One pin design is to serve three places in the middle piece of a robot's thumb: two joints and an end stop. With three in each hand, 6,000 are needed a year.

- The piece is a thin aluminium casting with two cheeks. Each place has reamed 3 mm holes, with seats sunk into the outer faces 16.6 mm apart.
- One seat is 5.0 mm long and 4.1 mm wide, and about 0.65 mm deep. The opposite one is round, 4.6 mm across, for a thin-headed M1.6 × 3 screw.
- At the joints the pin carries a bronze sleeve of 3 mm bore, which turns on it.
- At the stop, a block 7 mm wide presses the middle of the pin with 253 N. The cheeks support it about 7.8 mm to each side of the middle.
- The pin must not turn in the soft cheeks, and must come out for service.
- Indoor air, no regular greasing.

The end stop sets the strength. 253 N spread over 7 mm, between supports 15.6 mm apart, bends the pin with about 765 N mm. On a 2.97 mm diameter that is 298 MPa, more than soft stainless bears without a lasting bend. I turn the pin from 420, harden and temper it, and grind it. The hard ground surface also suits the bronze sleeve.

The head is 4.8 mm across with two flats 4 mm apart. They lie in the long seat, so the pin can't turn: the joint moves between steel and bronze and doesn't wear the aluminium. The flats also hold the pin while its screw is tightened. At 0.7 mm high, the head ends almost flush with the surface.

The shank is 16.6 mm long, equal to the distance between the seats, so the screw tightens against the pin's end and doesn't squeeze the cheeks together. An M1.6 thread in that end takes the screw. The 0.03 mm of play lets the pin slide out by hand.

The model, in FreeCAD:

```python
"""Thumb pivot."""

import FreeCAD as App
import Part
from FreeCAD import Vector

PITCH = {1.2: 0.25, 1.6: 0.35, 2: 0.4, 2.5: 0.45, 3: 0.5, 4: 0.7, 5: 0.8, 8: 0.5}  # the M8 pitch is a fine one
PZ = Vector(0, 0, 1)
PIVOT_D = 3
HEAD_H = 0.7
RUN_PLAY = 0.03
PRESS = 0.025
GRIPS = {"knuckle": 15, "finger": 14.8, "thumb": 16.6, "link": 10.4, "crank": 6.4, "tail": 24}
PIVOT = {"d": PIVOT_D, "head": (4.8, 4), "thread": 1.6}


def drilled(bores):
    """What the holes take away. A tap has two pitches of core hole under it."""
    solids = []
    for kind, d, at, way, depth in bores:
        if kind == "sink":
            solids.append(Part.makeCone(d / 2, d / 2 - depth, depth, at, way))
        else:
            solids.append(Part.makeCylinder(d / 2, depth, at, way))
        if kind == "tap":
            solids.append(Part.makeCylinder((d - PITCH[d]) / 2, depth + 2 * PITCH[d], at, way))
    return solids


def pin_profile(head_d, d, length, land=0):
    """Radius and z from the tip to the head, which bears on z = 0. A land under the head is pressed in; the rest runs."""
    run, tight = (d - RUN_PLAY) / 2, (d + PRESS) / 2
    neck = [(run, -land - 0.2), (tight, -land), (tight, 0)] if land else [(run, 0)]
    return [(run - 0.2, -length), (run, 0.3 - length), *neck, (head_d / 2, 0), (head_d / 2, HEAD_H - 0.15), (head_d / 2 - 0.15, HEAD_H)]


def pivot_thread(grip, pivot=PIVOT):
    return "tap", pivot["thread"], Vector(0, 0, -grip), PZ, 3.6


def pin(profile, bores=(), flats=None):
    points = [(0, profile[0][1]), *profile, (0, HEAD_H)]
    corners = [Vector(0, r, z) for r, z in points]
    face = Part.Face(Part.makePolygon(corners + corners[:1]))
    part = face.revolve(Vector(0, 0, 0), PZ, 360)
    if flats:
        part = part.common(Part.makeBox(10, flats, 60, Vector(-5, -flats / 2, -30)))
    for hole in drilled(bores):
        part = part.cut(hole)
    return part.removeSplitter()


kind = "thumb"
pivot = PIVOT

result = pin(pin_profile(pivot["head"][0], pivot["d"], GRIPS[kind]), [pivot_thread(GRIPS[kind], pivot)], pivot["head"][1])
Part.show(result)
```
